- Left chassis wall of an indoor floor sweeper; 1,500 a year.
- Datum: y back from the nose, z up from the floor; inner face x 211.
- Joins deck (top z 138), tunnel (y 376), bulkhead (y 582–586), bin floor (underside z 40), roof (underside z 387).
- Wheel block: M6 at y 603/669, z 80/104. Wheel load up to 430 N on a ramp, 63 outside the plate. A bin slides 5 inside it.
- Lift-shaft bush, 18 outside, at (356, 118), aligned with the opposite wall.
- Brush pivot M8 (295, 170); its actuator M5 (205, 318).
- A roller at (482, 103), squeezable through a 118 square, leaves sideways. Its door covers y 381–550, z 22–170; M4 at (416, 31), (480, 174).
- Tray underside z 387: M5 at x 233, y 260/430.
- Stays: M5 at y 278/528, z 235/311. Cable clip: M5 (560, 300).
- Skirt: M4 at z 30, y 396/436/526/566.

Nearly everything on this side hangs on one wall, so I make it one laser-cut sheet and let the cutter place the holes. The wheel sets the thickness: 430 N × 63 mm = 27 N m. If only a 90 mm wide strip carries it, 5 mm steel sees 72 MPa. A 3 mm sheet would see 201 MPa and have little left for a bump, against 235 MPa yield.

S235 welds easily to the neighbours. The lift shaft's seat is reamed after welding, in line with the other wall, since welding moves the plates.

The wheel block's screws are countersunk from inside, so no head meets the sliding bin. The roller's opening is 159 × 124 mm, with its front upper corner cut off. Threads for door, stays and skirt are tapped straight into the sheet.

The top edge is bent outward into a flange from y 235 to 458. The tray lies flat on it, and no separate bracket is needed.

The model, in CadQuery:

```python
"""Left side plate, laid flat: x runs back from the nose, y up from the floor, and z outward from the inner face."""

import cadquery as cq

CHIN_Z = 138
SKIRT_END_Y = 786
STAY_Y = (302, 504)
STAY_ZS = (235, 311)
STAY_FOOT = 24
STAY_SCREWS = [(y, z) for z in STAY_ZS for y in (STAY_Y[0] - STAY_FOOT, STAY_Y[1] + STAY_FOOT)]
AXLE_Y = 636
WHEEL_R = 76
BLOCK_SCREWS = [(33, 4), (33, 28)]
CLIP_AT = (560, 300)
HEAVY = 5
TAPPED = 4
FRAME_X, FRAME_LOW, FRAME_TOP, CHAMBER_LOW = 211, 40, 387, 22
TUNNEL_Y, BULKHEAD_Y = 376, 582
BULKHEAD_BACK = BULKHEAD_Y + TAPPED
SIDE_SKIRT_Y = 481
SIDE_SKIRT_Z = 30
SIDE_SKIRT_SCREWS = (-85, -45, 45, 85)
TRAY_X = 244
TRAY_Y = (235, 458)
TRAY_SCREWS = [(233, 260), (233, 430)]
BRUSH_PIVOT = (295, 170)
BRUSH_EYE = (-90, -2)
LIFT_L = 150
ROLLER_PIVOT = (356, 118)
DOOR_HOLE = [(385, 40, 3), (544, 40, 3), (544, 164, 3), (407, 164, 10), (385, 132, 30)]  # the roller is drawn out to the left
DOOR_SCREWS = [(416, 31), (480, 174)]
CROSS_D = 16

BRUSH_LIFT_TOP = (BRUSH_PIVOT[0] + BRUSH_EYE[0], BRUSH_PIVOT[1] + BRUSH_EYE[1] + LIFT_L)


def sheet(corners):
    """A flat sheet with its outline through corners (x, y, radius)."""
    body = cq.Workplane("XY").polyline([c[:2] for c in corners]).close().extrude(HEAVY)
    for x, y, *radius in corners:
        if radius:
            body = body.edges(cq.selectors.NearestToPointSelector((x, y, HEAVY / 2))).fillet(radius[0])
    return body


ear, relief = (ROLLER_PIVOT[0] - 17, ROLLER_PIVOT[1] - 18), (TRAY_Y[1] + 8, FRAME_TOP - 2 * HEAVY - 4)

plate = sheet([
    (190, CHIN_Z), (ear[0], CHIN_Z), (*ear, 14), (TUNNEL_Y, ear[1], 6), (TUNNEL_Y, CHAMBER_LOW, 6),
    (BULKHEAD_BACK, CHAMBER_LOW, 6), (BULKHEAD_BACK + 18, FRAME_LOW, 6), (SKIRT_END_Y, FRAME_LOW, 6),
    (SKIRT_END_Y, FRAME_TOP), (relief[0], FRAME_TOP, 3), (*relief, 3), (TRAY_Y[0], relief[1]), (190, 328, 10),
]).cut(sheet(DOOR_HOLE))

# flange for the tray
flange = (
    cq.Workplane("YZ", origin=(TRAY_Y[0], 0, 0))
    .moveTo(relief[1], 0)
    .lineTo(FRAME_TOP - 2 * HEAVY, 0)
    .tangentArcPoint((FRAME_TOP, 2 * HEAVY), relative=False)
    .lineTo(FRAME_TOP, TRAY_X - FRAME_X)
    .lineTo(FRAME_TOP - HEAVY, TRAY_X - FRAME_X)
    .lineTo(FRAME_TOP - HEAVY, 2 * HEAVY)
    .tangentArcPoint((FRAME_TOP - 2 * HEAVY, HEAVY), relative=False)
    .lineTo(relief[1], HEAVY)
    .close()
    .extrude(TRAY_Y[1] - TRAY_Y[0])
)
tray_holes = (
    cq.Workplane("XZ", origin=(0, FRAME_TOP, 0))
    .pushPoints([(y, x - FRAME_X) for x, y in TRAY_SCREWS])
    .circle(5 / 2)
    .extrude(HEAVY)
)
plate = plate.union(flange).cut(tray_holes)

plate = (
    plate.copyWorkplane(cq.Workplane("XY", origin=(0, 0, HEAVY)))
    .pushPoints([ROLLER_PIVOT]).hole(CROSS_D + 2)  # H7 seat of the bush
    .pushPoints([BRUSH_PIVOT]).hole(9)
    .pushPoints([BRUSH_LIFT_TOP]).hole(5.5)
    .pushPoints([CLIP_AT, *STAY_SCREWS]).hole(5)
    .pushPoints([(SIDE_SKIRT_Y + y, SIDE_SKIRT_Z) for y in SIDE_SKIRT_SCREWS] + DOOR_SCREWS).hole(4)
)

# Countersunk ISO 10642 screws in the inner face, for the axle block
screw = 6
inner_face = cq.Plane(origin=(AXLE_Y, WHEEL_R, 0), xDir=(-1, 0, 0), normal=(0, 0, -1))
plate = (
    plate.copyWorkplane(cq.Workplane(inner_face))
    .pushPoints(BLOCK_SCREWS + [(-x, y) for x, y in BLOCK_SCREWS])
    .cskHole(1.1 * screw, 2.24 * screw, 90)
)

result = plate
```
